Under a treadmill's belt lies a plywood running board, 630 mm wide and 25 mm thick. It floats on rubber mounts that stand outside its edges. A crosspiece joins the board to one pair of mounts.

Measured from the machine's centre line, along the crosspiece:
- mounts of 40 mm diameter with M8 threads in their tops, at 345 mm to each side;
- pilot holes for 5 mm wood screws in the board's underside, at 0 and 250 mm to each side, 20 mm deep;
- frame beams from 375 mm outward;
- the belt's lower run, 80 mm below the board.

The mounts' height can follow the crosspiece, up to 15 mm below the board. A patient's step puts up to 1,350 N on the board, anywhere. Quantity: 300 a year.

The board is the stiffer of the two across its width, so the crosspiece mainly has to bridge the 30 mm from the board's edge to the mount. If one mount takes the whole step, a 40 × 12 mm flat sees 1,350 × 30 / 960 = 42 MPa. That is easy for S235, sawn from stock, drilled in a jig and zinc-plated.

The 40 mm width matches the mount's top. The length of 730 mm leaves 20 mm of metal beyond each mount's centre, and 10 mm to the beams. The M8 holes are 9 mm, which takes up some scatter of the mounts. The three screw holes are countersunk from below for the wood screws' heads; through 12 mm of steel, a 30 mm screw still bites 18 mm into the board.

CAD program (CadQuery, mm):

```python
"""Deck bar, drawn upside down: z = 0 lies against the board, and the countersunk face at z = 12 looks down in the machine. x = 0 is the machine's centre line."""

import cadquery as cq

CLEAR = {3: 3.4, 4: 4.5, 5: 5.5, 6: 6.6, 8: 9, 10: 11, 12: 13.5, 16: 17.5}
DECK_SCREWS = (-250, 0, 250)
MOUNT_X = 345

result = (
    cq.Workplane("XY")
    .box(2 * (MOUNT_X + 20), 40, 12, centered=(True, True, False))
    .workplane(offset=12, origin=(0, 0, 0))
    .pushPoints([(-MOUNT_X, 0), (MOUNT_X, 0)])
    .hole(CLEAR[8])
    .faces(">Z")
    .workplane(origin=(0, 0, 12))
    .pushPoints([(x, 0) for x in DECK_SCREWS])
    .cskHole(CLEAR[5], 10, 90)
)
```
